- Rear wall of the lower drawer box in a vanity unit, 3,000 a year.
- Datum: the box's lower edge, and the inner faces of its two side walls, 518 mm apart.
- The box is 140 mm high. The side walls are 15 mm thick and run past this wall's ends.
- A 9 mm base, underside 12 mm up, must be held along this wall.
- Two runner rails pass rearwards under the base and through this wall's plane. Each lies 1 to 23 mm in from a side wall, and its top is 12 mm up.
- Behind the wall, each rail carries a hook pin, 5.6 mm in diameter and 8 mm long, pointing forward. It sits 7 mm in from the side wall and 23 mm up.
- The pins stop the rear from lifting when someone presses on the front: under 20 N.
- Damp air.

The hook pins decide the thickness. Each needs a 6 mm hole, which I bore 10 mm deep from behind. The base's groove is 6 mm deep from the other face, and the hole's lower edge, 20 mm up, overlaps the groove's top at 21 mm. A 15 mm board would let the two meet. An 18 mm board keeps 2 mm between them.

The board is moisture-resistant MDF, 518 × 140 mm, sawn, then grooved and notched on the router and lacquered. The groove is 9.8 mm high for a 9 mm base, to allow for lacquer.

A notch 35 × 13 mm at each lower corner lets the rail through, with 1 mm above it and 12 mm beside it. The cutter's 5 mm corner radius falls in that spare width.

Two glued dowels in each end, 48.5 and 112.5 mm up, join the side walls. They sit above both notch and pin hole.

CAD program (CadQuery, mm):

```python
"""Box back."""

import cadquery as cq

BOARD, THICK_BOARD = 15, 18
CASE_W = 590
INNER_W = CASE_W - 2 * BOARD
CORNER_R = 5  # inside corners keep a router's radius
DOWEL_D, DOWEL_L, DOWEL_IN_FACE = 6, 30, 11
EDGE_DEPTH = DOWEL_L - DOWEL_IN_FACE + 1
BOX_H = 140
BOX_IN = INNER_W - 42
BASE_T, BASE_Z, GROOVE_DEPTH, GROOVE_PLAY = 9, 12, 6, 0.8  # the play leaves room for lacquer on base and groove
WALL_Z = BASE_Z + BASE_T
BOX_DOWELS = tuple((WALL_Z + BOX_H) / 2 + s for s in (-32, 32))
NOTCH_W, NOTCH_H = 35, 13  # the runner's notch
PIN_D, PIN_DEPTH, PIN_X, PIN_Z = 6, 10, BOX_IN / 2 - 7, BASE_Z + 11  # hole for the runner's rear hook


def box_board(length, thickness=BOARD):
    """A grooved board of a box; its inner face is y = 0 and looks toward -y."""
    centered = (True, False, False)
    groove = (
        cq.Workplane("XY", origin=(0, 0, BASE_Z - GROOVE_PLAY))
        .box(length, GROOVE_DEPTH, BASE_T + GROOVE_PLAY, centered=centered)
    )
    return cq.Workplane("XY").box(length, thickness, BOX_H, centered=centered).cut(groove)


ways = (-1, 1)

notches = (
    cq.Workplane("XZ")
    .pushPoints([(way * BOX_IN / 2, 0) for way in ways])
    .rect(2 * NOTCH_W, 2 * NOTCH_H)
    .extrude(-THICK_BOARD)
    .edges("|Y")
    .fillet(CORNER_R)
)
pins = (
    cq.Workplane("XZ", origin=(0, THICK_BOARD, 0))
    .pushPoints([(way * PIN_X, PIN_Z) for way in ways])
    .circle(PIN_D / 2)
    .extrude(PIN_DEPTH)
)

board = box_board(BOX_IN, THICK_BOARD).cut(notches).cut(pins)
for way in ways:
    dowels = (
        cq.Workplane("YZ", origin=(way * BOX_IN / 2, 0, 0))
        .pushPoints([(THICK_BOARD - BOARD / 2, z) for z in BOX_DOWELS])
        .circle(DOWEL_D / 2)
        .extrude(-way * EDGE_DEPTH)
    )
    board = board.cut(dowels)

result = board
```
